Six servo leads cross a robot arm's turning waist in a free loop. At each end of the loop something must grip them, so that the turning never pulls at a plug. The same part serves both ends, 100 a year in all.

- The leads are 2.4 mm thick, soft-jacketed, and lie side by side at 2.5 mm.
- They rest on a flat seat with two M3 threads, 11 mm each side of the leads' middle.
- At one end the seat lies in a recess 29 mm wide.
- The leads flex where they leave the grip, with every turn of ±180°.
- It must come off with a hex key, leads in place. Use is dry.

A grip on soft leads should be set by the part's shape, because a student's hex key would otherwise decide how hard they are crushed. So this is a small bridge: its two feet stop on the seat, and the channel between them is 2.2 mm deep. The 2.4 mm leads are squeezed by 0.2 mm, however tight the screws.

The channel is 15.2 mm wide, for six leads at 2.5 mm and a little play. The roof slopes up by 1 mm at both mouths, so the leads don't bend over a sharp edge there. But the turning waist also draws them sideways, and with square feet the outer leads would bend over the feet's inner edges. So these four upright edges at the mouths are rounded to 1.5 mm.

The bar is 28.6 mm long, which just fits the recess, 8 mm wide and 5 mm thick. That leaves 2.8 mm above the channel.

It is printed solid in PETG, lying on its flat back with the channel upward, so nothing needs support.

CAD program (build123d, mm):

```python
"""Lead clamp."""

from functools import cache
from math import cos, radians, sin
from build123d import *

CLEAR = {2: 2.2, 2.2: 2.7, 2.5: 2.7, 3: 3.4, 4: 4.5, 5: 5.5}
BRANCHES = ("right shoulder", "right elbow", "wrist pitch", "waist", "roll and gripper", "left elbow", "left shoulder", "adapter")
CLAMP, CLAMP_T, CLAMP_BOLT_Y, CLAMP_GAP = (8, 28.6), 5, 11, 2.2  # two bars pinch the six leads that cross the waist
LEAD_PITCH = 2.5
AXES = {"x": (1, 0, 0), "y": (0, 1, 0), "z": (0, 0, 1)}
CUT = Mode.SUBTRACT


def across(axis, at):
    """The sketch plane square to an axis; it carries the other two coordinates in their usual order."""
    return {"x": Plane.YZ.offset(at), "y": Plane.XZ.offset(-at), "z": Plane.XY.offset(at)}[axis]


def prism(sketch, axis, start, end, mode=Mode.ADD):
    """Extrudes a sketch along an axis, from start to end."""
    extrude(across(axis, min(start, end)) * sketch, amount=abs(end - start), dir=AXES[axis], mode=mode)


def rounds(d, points):
    with BuildSketch() as sketch:
        with Locations(*points):
            Circle(d / 2)
    return sketch.sketch


def outline(points):
    """A polygon; a third number rounds that corner."""
    with BuildSketch() as sketch:
        area = sum(a[0] * b[1] - b[0] * a[1] for a, b in zip(points, [*points[1:], points[0]]))
        Polygon(*[p[:2] for p in (points if area > 0 else points[::-1])], align=None)
        for x, y, r in (p for p in points if len(p) == 3):
            fillet(sketch.vertices().sort_by_distance((x, y, 0))[0], r)
    return sketch.sketch


def pad(u0, u1, v0, v1, r=0):
    """A rectangle between its limits, with round corners if r is given."""
    with BuildSketch() as sketch:
        with Locations(((u0 + u1) / 2, (v0 + v1) / 2)):
            RectangleRounded(abs(u1 - u0), abs(v1 - v0), r) if r else Rectangle(abs(u1 - u0), abs(v1 - v0))
    return sketch.sketch


def oblong(long, wide, r=0):
    return pad(-long / 2, long / 2, -wide / 2, wide / 2, r)


def holes(axis, start, end, d, points=((0, 0),)):
    prism(rounds(d, points), axis, start, end, CUT)


def circle_of(r, count, first=0):
    return [(round(r * cos(radians(first + k * 360 / count)), 6), round(r * sin(radians(first + k * 360 / count)), 6)) for k in range(count)]


def mirrored(half):
    """A whole outline from the half that lies at positive first coordinates."""
    return [*half, *[(-u, *rest) for u, *rest in reversed(half)]]


CLAMP_BOLTS, LOOM = circle_of(CLAMP_BOLT_Y, 2, 90), [name for name in BRANCHES if name not in ("waist", "adapter")]


@cache
def make_lead_clamp():
    """The leads run through it along x, side by side. Its feet stop on the seat when they are squeezed a little; its mouths are eased in the roof and at the feet."""
    half, mouth = len(LOOM) * LEAD_PITCH / 2 + 0.1, CLAMP[0] / 2
    with BuildPart() as part:
        extrude(oblong(*CLAMP, 2), CLAMP_T)
        # The channel is cut too wide, then the feet are filled in with round inner edges, as the waist draws the leads sideways
        prism(outline(mirrored([(mouth, 0), (mouth, CLAMP_GAP + 1), (mouth - 1.5, CLAMP_GAP)])), "y", -half - 2, half + 2, CUT)
        for side in (-1, 1):
            prism(pad(-mouth, mouth, side * half, side * (half + 4), 1.5), "z", 0, CLAMP_T)
        holes("z", 0, CLAMP_T, CLEAR[3], CLAMP_BOLTS)
    return part.part


result = make_lead_clamp()
```
